- Softens the end of the leg's swing in a hip exoskeleton, so that the arm does not strike metal at speed.
- It sits in the edge of an aluminium stop plate 4.76 mm thick. The arm, 4 mm thick, closes flat against that edge.
- Datum: hip axis, measured along the arm. The plate's edge runs from 10 to 25 mm; beyond 21.7 mm it must stay bare as the final stop.
- The arm should touch the buffer 2° before it lands on the metal.
- Motor torque at the stop: up to 12 N m.
- Sweat, grease, −10 to 45 °C.
- Two at each hip: 8,000 a year.

At 12 N m the force at this lever is about 12 / 0.0185 = 650 N, too much for 6 × 4 mm of rubber. The metal land takes that load, and the buffer only softens the touch over the 2° before it.

It covers 15.5 to 21.5 mm along the arm, just short of the land. Over 2° the arm presses it in by 0.54 mm at the near end and 0.75 mm at the far end. With a depth of 3.5 mm that is 15 to 21%, which rubber can repeat.

This is too little to slow a driven arm. Rubber of 80 Shore A has a modulus of about 9 MPa, so at 18% the piece pushes back with 9 × 0.18 × 24 = 39 N, or some 80 N where its seat confines it. It takes up 80 × 0.00065 / 2 = 0.03 J at most, while the motor at 12 N m puts in 12 × 0.035 = 0.42 J over the same 2°. Left to the buffer alone, the arm would strike the metal at speed. So the drive's programmer is asked to brake the arm with 12 N m before it touches, and to begin earlier the faster it comes. Until the drive does so, the need is missed. A wearer's bent leg, of some 1.5 kg m², holds 0.5 × 1.5 × 3.5² = 9 J at 200° a second. At 12 N m that takes 9 / 12 = 0.75 rad, or 43°; the last 10° alone would take out only 12 × 0.175 = 2.1 J. The braking therefore begins 43° before the buffer at 200° a second, and 43 / 4 = 11° before it at 100°.

With the power off nothing brakes the arm, and it can still strike the metal at speed. No buffer can cure that within 2°: to take up 9 J in 0.65 mm it would have to push back with 9 / 0.00065 = 14,000 N on average. The lead engineer has to choose: accept that blow with the power off, or add a brake at the hip that works without power.

Each side flares by 0.6 mm toward the back. This dovetail keeps the piece from coming out at the plate's edge if the bond lets go. Sideways it can shift by less than 1 mm either way, between the liner on one face of the plate and the stop guard on the other. With the guard off, only the bond holds it there.

It is die cut from 4 mm nitrile sheet of 80 Shore A, which stands grease. The sheet is thinner than the plate, so no edge stands out. The shape is symmetrical, and one piece fits all four places.

CAD program (CadQuery, mm):

```python
"""Stop buffer."""

import cadquery as cq

BUFFER, BUFFER_T, BUFFER_DOVETAIL = (15.5, 21.5, 3.5), 4, 0.6   # from and to along the arm, and depth


def buffer_corners():
    """A dovetail: x along the arm, y toward its flank."""
    near, far, depth = BUFFER
    return [(far, 0), (far + BUFFER_DOVETAIL, -depth), (near - BUFFER_DOVETAIL, -depth), (near, 0)]


result = cq.Workplane("XY").polyline(buffer_corners()).close().extrude(BUFFER_T)
```
